- A gauge plug enters a steel sleeve from above. When the plug rises, this part keeps the sleeve down; it also screens the plug from the front.
- Datum: the sleeve's axis, at the top face of the fence behind it; y to the rear. The sleeve (30 outside, 20 bore) ends 2 below this level.
- Fence: flat from y = 15.5 to 54, with holes for M5 screws at x = ±27, y = 37.
- Plug: 20 across its balls. The disc above it, 44 across, comes down to 4 over the fence.
- Gauge body: reaches to y = -44. Its 8 mm probe stands out forward past y = -70, and its axis comes down to 23.5.
- Moving parts pass just below the datum level, and in front at y = -54.
- Pull: 30 N upward at most.
- 30 a year.

The disc stops 4 mm above the fence, so whatever lies over the sleeve must be thinner than that. I take 3 mm sheet, which leaves 1 mm. Aluminium 5052 folds well at this thickness; the piece is laser-cut and folded once.

The flat leg is 74 wide, with a 23 mm hole that lets the 20 mm plug through and catches the 30 mm sleeve. It is held only at the rear. 30 N at 37 mm from the screws gives 1110 N mm, and the section between the holes, 63 x 3²/6 = 94 mm³, sees 12 MPa.

The front leg stands between y = -52 and -49, clear of the gauge by 5 and of the passing parts by 2. It rises to 73. A slot 22 wide, open at the top, runs down to 18, because the probe travels through this wall and its lower side comes down to 19.5.

The model, in CadQuery:

```python
"""Stripper. Holds a tight sleeve down when the plug rises, and shields the plug."""

import cadquery as cq

SLEEVE_BORE = 20
TRACK_Y, TRACK_Z = -195, 74
TRACK_BACK = -140
FENCE_H = 22
FENCE_SCREW_Y = -158
STRIPPER_W, STRIPPER_T, STRIPPER_FRONT, STRIPPER_TOP = 74, 3, -247, 169
STRIPPER_SCREWS = [(x, FENCE_SCREW_Y - TRACK_Y) for x in (-27, 27)]
THREAD = {3: (0.5, 3.4, 6.5), 4: (0.7, 4.5, 8), 5: (0.8, 5.5, 9.5), 6: (1, 6.6, 11), 8: (1.25, 9, 14), 10: (1.5, 11, 17), 16: (2, 17.5, 26)}


def folded(back, front, top, t, width):
    """Sheet of thickness t, flat on the bottom and upright at the front, bent at an inside radius of t."""
    return (
        cq.Workplane("YZ")
        .moveTo(back, 0)
        .lineTo(front + 2 * t, 0)
        .tangentArcPoint((front, 2 * t), relative=False)
        .lineTo(front, top)
        .lineTo(front + t, top)
        .lineTo(front + t, 2 * t)
        .tangentArcPoint((front + 2 * t, t), relative=False)
        .lineTo(back, t)
        .close()
        .extrude(width / 2, both=True)
    )


front, top = STRIPPER_FRONT - TRACK_Y, STRIPPER_TOP - TRACK_Z - FENCE_H

bore = cq.Workplane("XY").circle((SLEEVE_BORE + 3) / 2).extrude(STRIPPER_T)
screws = cq.Workplane("XY").pushPoints(STRIPPER_SCREWS).circle(THREAD[5][1] / 2).extrude(STRIPPER_T)
window = (
    cq.Workplane("XZ", origin=(0, front, top))
    .rect(22, 2 * (top - 18))
    .extrude(-STRIPPER_T)
    .edges("|Y")
    .fillet(10)
)

result = (
    folded(TRACK_BACK - TRACK_Y - 5, front, top, STRIPPER_T, STRIPPER_W)
    .cut(bore)
    .cut(screws)
    .cut(window)
)
```
